Two of these form the front and rear walls of a toy arm's claw and carry its jaws, so 200,000 are needed a year. With x and y in mm from the lower left hole: two 3.175 mm square jaw shafts turn at (0, 25.4) and (38.1, 25.4), each pushed sideways with about 24 N in a hard grip; snap pegs and pins enter at x = 12.7 and 25.4 for y = 0, 12.7 and 38.1, and on the rear wall the claw hangs from six more pegs at x = 6.35 and 31.75 for y = 6.35, 19.05 and 31.75. Every peg is made for a 4.2 mm hole with a recess 5.4 mm wide and 1 mm deep at both ends, in a part 6.15 mm thick; the plate also joins a school construction set of 12.7 mm pitch.

All the points fall on a 12.7 mm grid and a second grid half a pitch off it. I therefore put a hole at every point of both, 16 plus 9. Front and rear walls then come from one mould, and the spare holes serve other builds.

The plate is injection moulded in ABS, which shrinks only about 0.5%, so shafts 38.1 mm apart stay in line between the two walls. It is 50.3 mm square with corners rounded to 6.1 mm about the corner holes. A solid 6.15 mm plate would sink and cool slowly, so pockets from both faces leave a 1.5 mm web in the middle, with walls around the holes and a rim about 1.4 mm wide. Everything lies in the direction of pull. The outer edge and the pockets have 1 degree of draft, with the parting plane at mid-thickness. The holes and their recesses are straight, so that pegs and shafts fit alike all along them; their short core pins are to be polished lengthwise, so that the plate comes off them cleanly. The edges are notched 0.3 mm deep at each pitch.

The part in CadQuery (millimetres):

```python
"""Plate 4x4."""

import math
import cadquery as cq

P = 12.7
LAYER = 6.35
PLAY = 0.2  # a beam is this much thinner than its layer, so that neighbours turn freely
T = LAYER - PLAY
HALF = 6.1  # from a hole to the beam's edge
HOLE = 4.2
SEAT, SEAT_DEPTH = 5.4, 1.0  # counterbore for a pin's flange or barb
WEB = 1.5
NOTCH = 0.3
DRAFT = 1
LEAN = math.tan(math.radians(DRAFT))
TOP = T / 2 + 0.1  # the pockets are sunk from just above the upper face
DEPTH = TOP - WEB / 2
FLARE = (5.2 - 2.45) / (4.7 - 1.9)  # slope of an edge pocket's slanting walls
POCKETS = {  # right half of each pocket's convex parts, from the middle between two holes
    "edge": [[(2.45, 0.6), (2.45, 4.7)], [(2.45 - (1.9 - 0.6) * FLARE, 0.6), (5.2, 4.7)]],
    "cell": [[(2.45, 0.6), (2.45, 2.45)]],
}
GROOVE_R, GROOVE_W, GROOVE_ARC = 4.4, 1.05, 70


def drafted(points, depth):
    """The outline sunk from above the upper face, its walls leaning in by the draft."""
    plane = cq.Plane(origin=(0, 0, TOP), xDir=(-1, 0, 0), normal=(0, 0, -1))
    return cq.Workplane(plane).polyline(points).close().extrude(depth, taper=DRAFT)


def pocket(kind):
    """One of the pockets that core a beam out, as it is sunk into the upper face."""
    parts = [drafted(half + [(-x, y) for x, y in reversed(half)], DEPTH) for half in POCKETS[kind]]
    body = parts[0]
    for part in parts[1:]:
        body = body.union(part)
    return body.val()


def groove():
    """The curved pocket around a corner's hole, with round ends."""
    w, low = GROOVE_W / 2, GROOVE_W / 2 - DEPTH * LEAN
    arc = (
        cq.Workplane("XZ")
        .polyline([
            (GROOVE_R - w, TOP),
            (GROOVE_R + w, TOP),
            (GROOVE_R + low, WEB / 2),
            (GROOVE_R - low, WEB / 2),
        ])
        .close()
        .revolve(GROOVE_ARC, (0, 0), (0, 1))
    )
    end = (
        cq.Workplane("XZ", origin=(GROOVE_R, 0, 0))
        .polyline([(0, TOP), (-w, TOP), (-low, WEB / 2), (0, WEB / 2)])
        .close()
        .revolve(180, (0, 0), (0, 1))
    )
    other_end = end.rotate((GROOVE_R, 0, 0), (GROOVE_R, 0, 1), 180).rotate((0, 0, 0), (0, 0, 1), GROOVE_ARC)
    return arc.union(end).union(other_end).rotate((0, 0, 0), (0, 0, 1), 90 - GROOVE_ARC / 2).val()


def place(x, y, turn):
    return cq.Location((x, y, 0), (0, 0, 1), turn)


long = 4
wide = 4

holes = [(i * P, j * P) for i in range(long) for j in range(wide)]
holes += [((i + 0.5) * P, (j + 0.5) * P) for i in range(long - 1) for j in range(wide - 1)]
sides = [(place((i + 0.5) * P, j * P, turn), j == last) for i in range(long - 1) for j in range(wide) for turn, last in ((0, wide - 1), (180, 0))]
ends = [(place(i * P, (j + 0.5) * P, turn), i == last) for i in range(long) for j in range(wide - 1) for turn, last in ((-90, long - 1), (90, 0))]

edge, cell, corner = pocket("edge"), pocket("cell"), groove()
pockets = [(edge if outer else cell).moved(at) for at, outer in ends + sides]
pockets += [
    corner.moved(place(i * (long - 1) * P, j * (wide - 1) * P, turn))
    for i, j, turn in ((0, 0, 135), (1, 0, 225), (1, 1, 315), (0, 1, 45))
]

# the notches widen from the parting plane towards the face
r = 2 * NOTCH + TOP * LEAN * math.sqrt(2)
notch = drafted([(r, 0), (0, r), (-r, 0), (0, -r)], TOP).val()
notches = [notch.moved(at * cq.Location((0, HALF + NOTCH, 0))) for at, outer in sides + ends if outer]

outline = (
    cq.Sketch()
    .rect((long - 1) * P + 2 * HALF, (wide - 1) * P + 2 * HALF)
    .vertices()
    .fillet(HALF)
)

# upper half, from the parting plane
upper = (
    cq.Workplane("XY")
    .placeSketch(outline.moved(cq.Location(((long - 1) * P / 2, (wide - 1) * P / 2, 0))))
    .extrude(T / 2, taper=DRAFT)
    .cut(cq.Workplane(obj=cq.Compound.makeCompound(notches)))
    .cut(cq.Workplane(obj=cq.Compound.makeCompound(pockets)))
)

face = cq.Workplane("XY", origin=(0, 0, T / 2))
result = (
    upper.copyWorkplane(face)
    .pushPoints(holes)
    .circle(SEAT / 2)
    .cutBlind(-SEAT_DEPTH)
    .mirror("XY", union=True)
    .copyWorkplane(face)
    .pushPoints(holes)
    .hole(HOLE)
)
```
